Fourteen electric leads cross a closed bulkhead between a drone's avionics and its petrol tank bay, through a window 102 mm wide and 28 mm high with 6 mm corners. We need the piece that closes this window round the leads, so that fumes stay on the tank side and the plywood edge cannot chafe them.

Measured from the window's centre, ten leads lie 8.5 mm up: 3 mm leads at x = -26, -21, -16, -11 and -6, 6 mm leads at 1, 9.5 and 32, a 5 mm lead at 17.5 and a 4 mm lead at 24.5. Four 6.5 mm leads lie 7 mm down, at x = ±18 and ±45. The engine shakes everything, petrol vapour is always present, and 100 are needed a year.

The piece has to seal on moving leads and live in petrol vapour, so I take nitrile sheet. It is laser-cut, because a flat outline with fourteen holes needs no tool at this volume.

The sheet is 2 mm thick: soft enough to give with a shaking lead, and stiff enough to span a 28 mm window. It overlaps the window by 4 mm all round, which makes it 110 x 36 mm and leaves a flat border to bond to the bulkhead's face.

Every hole is 15% smaller than its lead, a finished 2.55, 3.4, 4.25, 5.1 and 5.53 mm for the leads of 3, 4, 5, 6 and 6.5 mm, so the rubber grips the sheath without a clamp. At the lead's own diameter the rubber would touch the sheath with no squeeze, and the laser's kerf or a thin sheath would leave a gap that lets fumes through to the avionics. The tightest webs, between the 3 mm leads, are 2.45 mm wide. One large hole with sealant would also keep fumes back, but then no single lead could be changed without digging out the rest. The price of closed holes is that each lead is threaded before its plug goes on.

CAD program (CadQuery, mm):

```python
"""Front gland, drawn lying flat: the origin is the window's centre, y runs up the bulkhead and z through the sheet."""

import cadquery as cq

FRONT_GLAND = (0, 318, 102, 28, 6)
GLAND_T = 2
GLAND_LAP = 4
HIGH_LANE = 326.5
SUPPLY_LANE = 311
FRONT_LANES = {"system": (32, 6), "charge": (24.5, 4), "main": (17.5, 5), "port wing": (9.5, 6), "starboard wing": (1, 6), "control": (-6, 3), "ignition": (-11, 3), "throttle": (-16, 3),
               "level": (-21, 3), "receiver": (-26, 3)}  # x, diameter
SUPPLY_LANES = (18, 45)
SUPPLY_D = 6.5
GRIP = 0.85  # a hole's finished diameter as a part of its lead's, so that the rubber squeezes the sheath

lanes = [*((x, HIGH_LANE, d) for x, d in FRONT_LANES.values()), *((k * x, SUPPLY_LANE, SUPPLY_D) for x in SUPPLY_LANES for k in (-1, 1))]

x, z, width, high, radius = FRONT_GLAND

result = (
    cq.Workplane("XY")
    .box(width + 2 * GLAND_LAP, high + 2 * GLAND_LAP, GLAND_T, centered=(True, True, False))
    .edges("|Z")
    .fillet(radius + GLAND_LAP)
)

for a, b, d in lanes:
    result = result.faces(">Z").workplane(origin=(0, 0, 0)).pushPoints([(a - x, b - z)]).hole(GRIP * d)
```
